A picker's beam is a frame of two side members and two guide bars, and this bracket joins it to the shaft that swings it. Take the shaft's axis as centre and measure outward from the shaft's collar face. The shaft is 50 mm thick and reaches 61 mm out, with a 14 × 9 × 45 mm key on top, its middle at 31 mm. The bars, 20 mm thick, start 1 mm out, level with the shaft and 78 mm to either side; the carriage that runs on them needs them parallel. The side members are 54 mm high and stand 208 mm apart inside, each with four M6 clearance holes at 8 and 46 mm out, 18.5 mm above and below the axis. The beam bends this joint with 200 N m and twists it with up to 65 N m, reversing each cycle, so play isn't allowed. Build rate: 400 a year.

A hub, two bar seats and two side faces have to become one stiff piece. I cast it in A356 sand, and cut the shaft and bar bores in one set-up, which keeps them parallel.

The hub is 74 mm across and 62 mm long. The key carries the twist; against play, a lug below the hub is slit 2 mm wide and drawn together by two M8 screws. The hub, cast solid and bored afterwards, is the heaviest section, so the part is poured with the lug uppermost, and a riser on the lug feeds the hub through it.

A web 22 mm thick and 50 mm high runs out to the sides and holds the bars, each locked by an M6 set screw from above. Countersunk mouths guide them in.

At the ends, ears 14 mm thick reach 55 mm along the side members, to take all four screws. Each side carries 100 N m, so a screw sees 100 / (4 × 0.0265) = 0.94 kN across it, which friction in the joint must hold.

The part in CadQuery (millimetres):

```python
"""Root bracket."""

import cadquery as cq

PITCH = {3: 0.5, 4: 0.7, 5: 0.8, 6: 1, 8: 1.25, 10: 1.5, 12: 1.75, 16: 2}  # ISO 261, coarse
CLEAR = {3: 3.4, 4: 4.5, 5: 5.5, 6: 6.6, 8: 9, 12: 12.5, 16: 17}
lead_in = 0.5
draft = 1
stock = 2.5
slit = 2
root_x, hub_length, hub_d, hub_bore = -65, 62, 74, 50
root_key = (14, 9, 45)
root_keyway = 28.8
beam_inner = 104
member_screw_x, member_screw_z = (-603, -111, -73), 18.5
root_web, root_half_h, ear_length, ear_t = 22, 25, 55, 14
root_lug, root_screws = (20, -55), [(-48, -44), (-16, -44)]  # half width and underside; (x, z)
bar_d = 20
bar_y = 78
bar_mouth_d = 22


def block(xs, ys, zs):
    size = [max(s) - min(s) for s in (xs, ys, zs)]
    return cq.Workplane("XY", origin=(min(xs), min(ys), min(zs))).box(*size, centered=False)


def about(size, middle=0):
    return middle - size / 2, middle + size / 2


def root_bracket_blank():
    """As cast, parted at z = 0."""
    outer, inner = beam_inner + stock, beam_inner - ear_t
    side = [(stock, outer), (-ear_length, outer), (-ear_length, inner), (-root_web, inner)]
    outline = side + [(x, -y) for x, y in side[::-1]]
    web = (
        cq.Workplane("XY")
        .placeSketch(cq.Sketch().polygon([*outline, outline[0]]).vertices().fillet(3))
        .extrude(root_half_h, taper=draft)
        .mirror("XY", union=True)
    )
    hub = cq.Workplane("YZ", origin=(stock, 0, 0)).circle(hub_d / 2).extrude(-hub_length - 2 * stock)
    lug = (
        cq.Workplane(cq.Plane((-hub_length / 2, 0, -15), (1, 0, 0), (0, 0, -1)))
        .placeSketch(
            cq.Sketch().rect(hub_length + 2 * (stock - 0.2), 2 * root_lug[0] + 1).vertices().fillet(4)
        )
        .extrude(-root_lug[1] - 15, taper=draft)
    )
    return web.union(hub).union(lug)


bracket = root_bracket_blank().intersect(block((-hub_length, 0), about(2 * beam_inner), (-70, 70)))

# A fitting bore with its lead-in.
bore = (
    cq.Workplane("XY")
    .polyline([
        (0, 0),
        (0, hub_bore / 2 + lead_in),
        (-lead_in, hub_bore / 2),
        (-hub_length, hub_bore / 2),
        (-hub_length, 0),
    ])
    .close()
    .revolve(360, (0, 0), (1, 0))
)
bracket = bracket.cut(bore).cut(block((-hub_length, 0), about(root_key[0]), (0, root_keyway)))

bars = [(-bar_y, 0), (bar_y, 0)]
bracket = (
    bracket.copyWorkplane(cq.Workplane("YZ"))
    .pushPoints(bars)
    .circle(bar_d / 2 + 0.01)
    .cutBlind(-root_web)
    .copyWorkplane(cq.Workplane("YZ", origin=(-root_web, 0, 0)))
    .pushPoints(bars)
    .circle(bar_mouth_d / 2)
    .cutBlind(-5)
    .copyWorkplane(cq.Workplane("XY"))
    .pushPoints([(-root_web / 2 - 3, -bar_y), (-root_web / 2 - 3, bar_y)])
    .circle(3)
    .cutBlind(root_half_h)
)
for y, z in bars:
    mouth = cq.Solid.makeCone(
        bar_mouth_d / 2,
        bar_d / 2,
        (bar_mouth_d - bar_d) / 2,
        cq.Vector(-root_web, y, z),
        cq.Vector(1, 0, 0),
    )
    bracket = bracket.cut(cq.Workplane(obj=mouth))

pins = [(member_screw_x[1] - root_x, z) for z in about(2 * member_screw_z)]
threads = [(member_screw_x[2] - root_x, z) for z in about(2 * member_screw_z)]
for s in (-1, 1):
    end = cq.Workplane("XZ", origin=(0, s * beam_inner, 0))
    bracket = bracket.copyWorkplane(end).pushPoints(pins).circle(3).cutBlind(s * (ear_t + 1))
    # A blind thread; its core hole goes three pitches deeper.
    bracket = bracket.copyWorkplane(end).pushPoints(threads).circle(3).cutBlind(s * 13)
    bracket = (
        bracket.copyWorkplane(end)
        .pushPoints(threads)
        .circle((6 - PITCH[6]) / 2)
        .cutBlind(s * (13 + 3 * PITCH[6]))
    )

bracket = (
    bracket.copyWorkplane(cq.Workplane("XZ"))
    .pushPoints(root_screws)
    .circle(4)
    .cutBlind(-30)
    .copyWorkplane(cq.Workplane("XZ"))
    .pushPoints(root_screws)
    .circle(CLEAR[8] / 2)
    .cutBlind(30)
    .copyWorkplane(cq.Workplane("XZ", origin=(0, 3 - root_lug[0], 0)))
    .pushPoints(root_screws)
    .circle(7)
    .cutBlind(10)
    .cut(block((-hub_length, 0), about(slit), (-70, 0)))
)

result = bracket
```
